- Four-way arm that a hobbyist pushes onto a micro servo to pull linkages on opposite sides or at right angles.
- Servo output: 20-tooth spline, 4.8 mm over the tips and 4.4 mm at the roots, standing 3.0 mm above the case, with a 1.6 mm pilot hole 4.2 mm deep in its end.
- Retaining screw: 2 x 4 mm, head 3.1 mm across and 1.3 mm high; at least 3 mm of it should be in the shaft.
- Linkages: 0.9 mm wire. Two opposite arms need a choice of holes out to at least 12 mm from the axis; the two at right angles need one hole each, about 6 mm out.
- Torque 0.157 N m at stall, through any one hole.
- Fitted and removed by hand; posted loose in a bag.
- One per servo, 500,000 a year.

The horn must grip the spline without slop yet come off by hand. PA6 gives a little, so the moulded socket, 2.4 mm deep, is 0.03 mm tight on the spline and carries the torque; the screw only retains it. Under the screw's head is a 0.8 mm web, which leaves 3.2 mm of thread in the shaft. A 0.7 mm recess sinks part of the head.

The long arms have outer holes at 14.2 and 15.6 mm, with more every 2 mm inward. Because the lengths differ, the holes on one side fall between those on the other, which gives a finer choice of throw.

The short arms are stressed hardest. At 6.4 mm, stall pulls 0.157 / 0.0064 = 24.5 N, and 2.9 mm in, at the hub's edge, a section of 3.9 x 1.4 mm bends at 20 MPa, which nylon carries. The hub is 7 mm across, with about 1 mm of wall round the spline.

CAD program (CadQuery, mm):

```python
"""Cross horn."""

from math import asin, cos, pi, sin

import cadquery as cq

KEY_PRESS = 0.03
SPLINE_D = 4.8
SPLINE_ROOT_D = 4.4
SPLINE_TEETH = 20
HUB_D, HUB_H, ARM_T, TIP_R = 7.0, 3.9, 1.4, 1.95
SOCKET_DEEP, HORN_WEB, HORN_HOLE, HORN_RECESS = 2.4, 0.8, 2.4, 4.4  # the screw grips 3.2 mm and only retains the horn
ARM_L = 14.2
LONG_ARM_L = 15.6
WIDE_ROOT_R = 3.4
SHORT_ARM_L = 6.4
LINK_HOLE, LINK_PITCH = 1.0, 2.0


def polar(r, angle):
    return (r * cos(angle), r * sin(angle))


def spline_outline(z, play=0.0):
    """The serrations of the output and of the horns' sockets."""
    step = 2 * pi / SPLINE_TEETH
    tooth = ((SPLINE_ROOT_D, -0.42), (SPLINE_D, -0.1), (SPLINE_D, 0.1), (SPLINE_ROOT_D, 0.42))
    points = [polar((d + play) / 2, (k + at) * step) for k in range(SPLINE_TEETH) for d, at in tooth]
    return cq.Workplane("XY", origin=(0, 0, z)).polyline(points).close()


def arm_outline(length, root_r):
    """A horn's arm: flanks tangent to its root circle and to its round tip."""
    lean = pi / 2 - asin((root_r - TIP_R) / length)
    x, y = polar(TIP_R, lean)
    return (
        cq.Workplane("XY")
        .polyline([(length + x, y), polar(root_r, lean), (0, 0), polar(root_r, -lean), (length + x, -y)])
        .threePointArc((length + TIP_R, 0), (length + x, y))
        .close()
    )


def horn(*arms):
    """Arms (heading, length, root radius) on a hub whose socket pushes tight onto the spline; z = 0 is the outer face."""
    part = cq.Workplane("XY").circle(HUB_D / 2).extrude(HUB_H, taper=1).faces(">Z").edges().fillet(0.2)
    for heading, length, root_r in arms:
        count = int((length - HUB_D / 2 - LINK_HOLE) / LINK_PITCH) + 1
        arm = (
            arm_outline(length, root_r)
            .extrude(ARM_T)
            .faces(">Z")
            .workplane(origin=(0, 0, 0))
            .pushPoints([(length - k * LINK_PITCH, 0) for k in range(count)])
            .hole(LINK_HOLE)
        )
        part = part.union(arm.rotate((0, 0, 0), (0, 0, 1), heading))
    lead_in = cq.Solid.makeCone(SPLINE_ROOT_D / 2 - 0.1, SPLINE_D / 2 + 0.1, 0.4, pnt=cq.Vector(0, 0, HUB_H - 0.4))
    recess = cq.Workplane("XY").circle(HORN_RECESS / 2).extrude(HUB_H - SOCKET_DEEP - HORN_WEB)
    return (
        part.cut(spline_outline(HUB_H, -KEY_PRESS).extrude(-SOCKET_DEEP))
        .cut(cq.Workplane(obj=lead_in))
        .cut(recess)
        .faces(">Z")
        .workplane(origin=(0, 0, 0))
        .hole(HORN_HOLE)
    )


result = horn((0, ARM_L, WIDE_ROOT_R), (180, LONG_ARM_L, WIDE_ROOT_R), (90, SHORT_ARM_L, TIP_R), (-90, SHORT_ARM_L, TIP_R))
```
